Clamping screw for the wire terminals of a breaker, 1,200,000 a year. It turns in a steel cage and moves a pressure plate, which it must also pull back when undone.

Lengths are from the inner face of the cage's front wall.
- The wall is 4.07 thick, tapped M5 x 0.8.
- The plate is 1.5 thick and doesn't turn. It has a 2.6 hole, countersunk to 3.8 on the wire side, and that side must stay smooth.
- The plate travels from the wall to 8.6 behind it.
- The head moves in a shaft 9.2 wide. A stop 16.5 in front of the datum, with a 7.0 hole for the driver, must keep the screw in.
- Tightened to 2.8 Nm with a size 2 cross driver.

The length lies between two limits. Under the head it needs 8.6 + 4.07 = 12.7 to close the plate fully, and head and shank together must stay under 16.5. A shank of 13.5 and a head of 2.8 make 16.3. The head is 8.6 across, free in the shaft but too big for the 7.0 hole.

At 2.8 Nm the thread's root, 4.02 mm across, sees 16 × 2800 / (π × 4.02³) = 220 MPa in torsion and about as much in compression, as the screw pushes on the plate, so the torque needs a test. Cold-headed C10C with a rolled thread suits the quantity. The screw isn't case-hardened, as a hard skin would crack when the pip is spun out. Thread and recess have only the hardness that rolling and heading give them, and the torque test must show that it is enough. Zinc keeps off rust.

A soft pip 2.4 across passes through the plate and is spun out to 3.2 in the countersink. It ends 0.15 below the plate's face and stays loose, so the screw turns while the plate doesn't. The shoulder round it carries the clamping force.

CAD program (OpenSCAD, mm):

```openscad
// Terminal screw, head up. z runs from the underside of the head, not from the cage's wall.

$fn = 96;

SCREW_D = 5;
SCREW_L = 13.5;
HEAD_D = 8.6;
HEAD_H = 2.8;
HEAD_R = 1;  // rounding of the head's top edge

// the screw's end, riveted loosely into the pressure plate
PIP_D = 2.4;
PIP_L = 1.35;
PIP_HEAD = 3.2;
PIP_BLANK = 1.5;

eps = 0.01;

function turned(p, angle) = [
    p[0] * cos(angle) - p[1] * sin(angle),
    p[0] * sin(angle) + p[1] * cos(angle)
];

// size 2 cross recess
RECESS = [
    for (a = [0:90:270], p = [[2.3, -0.5], [2.3, 0.5], [0.9, 0.5], [0.5, 0.9]])
        turned(p, a)
];
RECESS_DEPTH = 2.2;
riveted = true;

r = SCREW_D / 2;
pip = PIP_D / 2;
flare = (PIP_HEAD - PIP_D) / 2;
end = -SCREW_L - (riveted ? PIP_L : PIP_BLANK);
tip = riveted ? [[pip + flare, end], [pip, end + flare]] : [[pip, end]];

module screw() {
    rotate_extrude()
        polygon([
            [0, end],
            each tip,
            [pip, -SCREW_L],
            [r - 0.4, -SCREW_L],
            [r, 0.4 - SCREW_L],
            [r, 0],
            [HEAD_D / 2, 0],
            for (i = [0:24])
                [HEAD_D / 2 - HEAD_R + HEAD_R * cos(i * 90 / 24),
                 HEAD_H - HEAD_R + HEAD_R * sin(i * 90 / 24)],
            [0, HEAD_H]
        ]);
}

difference() {
    screw();
    translate([0, 0, HEAD_H - RECESS_DEPTH])
        linear_extrude(RECESS_DEPTH + eps)
            polygon(RECESS);
}
```
